A 12-tooth servo stator is wound outside the motor: finished bobbins are pushed onto the teeth from outside, then a yoke ring slides over them. This part is one of 96 equal sheets in the 48 mm toothed core, 576,000 a year; about the shaft's axis, it surrounds a rotor of 45 mm diameter, takes bobbins with windows 5.8 mm wide, chamfered by 0.25 mm at their inner ends, that rest at radius 23.8 mm and end at 34.1 mm, and enters yoke slots 5.78 mm wide whose floors lie at radius 34.94 mm. The field alternates at 200 Hz, peak torque is 7.2 N m on the whole core, the winding reaches about 110 °C, and the press dies make one piece a stroke without interlocks.

Ninety-six sheets in 48 mm means 0.5 mm stock. I use M400-50A, a common electrical steel, blanked in one stroke. The dies cannot interlock the sheets, so the strip carries a bonding varnish.

- **Bore:** 46 mm leaves 0.5 mm of air round the rotor.
- **Teeth:** straight sides 5.7 mm apart let a bobbin slide on from outside. They enter the yoke with 0.04 mm of play a side, because every larger gap costs flux.
- **Shoes:** these are 8 mm wide where the tooth begins, which leaves a ledge of 1.15 mm on each side for the bobbin to rest on.
- **Bridges:** strips just under 0.6 mm thick join neighbouring shoes at the bore. Without them each sheet would fall into twelve loose teeth. They carry some flux past the rotor, so I keep them thin.

The outer corners of the teeth and the inside corners at their roots are rounded by 0.25 mm for the punch. The chamfer on the bobbin's window clears the rounding at the root, so the bobbin sits flat on its ledge.

The part in build123d (millimetres):

```python
"""Star lamination."""

import math
from build123d import *

TEETH = 12
SHEET = 0.5
STATOR_BORE = 46
TOOTH_W, TOOTH_ROOT, TOOTH_END = 5.7, 23.8, 34.9
SHOE_W, BRIDGE_T, BRIDGE_ANGLE = 8, 0.6, 5  # thin bridges join the pole shoes
PUNCH_R = 0.25


def polar(radius, angle):
    return radius * math.cos(math.radians(angle)), radius * math.sin(math.radians(angle))


def turned(point, angle):
    """A corner (x, y) or (x, y, radius), turned about the shaft."""
    c, s = polar(1, angle)
    return (point[0] * c - point[1] * s, point[0] * s + point[1] * c, *point[2:])


def around(points, count):
    return [turned(p, 360 * k / count) for k in range(count) for p in points]


def outline(points, plane=Plane.XY):
    """A face through corners (u, v), each rounded if it has a radius as its third number."""
    with BuildSketch(plane) as sketch:
        Polygon(*[p[:2] for p in points], align=None)
        for radius in {p[2] for p in points if len(p) > 2}:
            spots = [Vector(p[:2]) for p in points if p[2:] == (radius,)]
            fillet([v for v in sketch.vertices() if any((Vector(v) - s).length < 1e-4 for s in spots)], radius)
    return sketch.sketch


def mirrored(half):
    """One tooth's corners from those on one side of it."""
    return [(p[0], -p[1], *p[2:]) for p in half[::-1]] + half


STAR = around(mirrored([(TOOTH_END, TOOTH_W / 2, PUNCH_R), (TOOTH_ROOT, TOOTH_W / 2, PUNCH_R), (TOOTH_ROOT, SHOE_W / 2),
                        polar(STATOR_BORE / 2 + BRIDGE_T, 180 / TEETH - BRIDGE_ANGLE / 2)]), TEETH)

with BuildPart() as lamination:
    extrude(outline(STAR), SHEET, dir=(0, 0, 1))
    Hole(STATOR_BORE / 2)

result = lamination.part
```
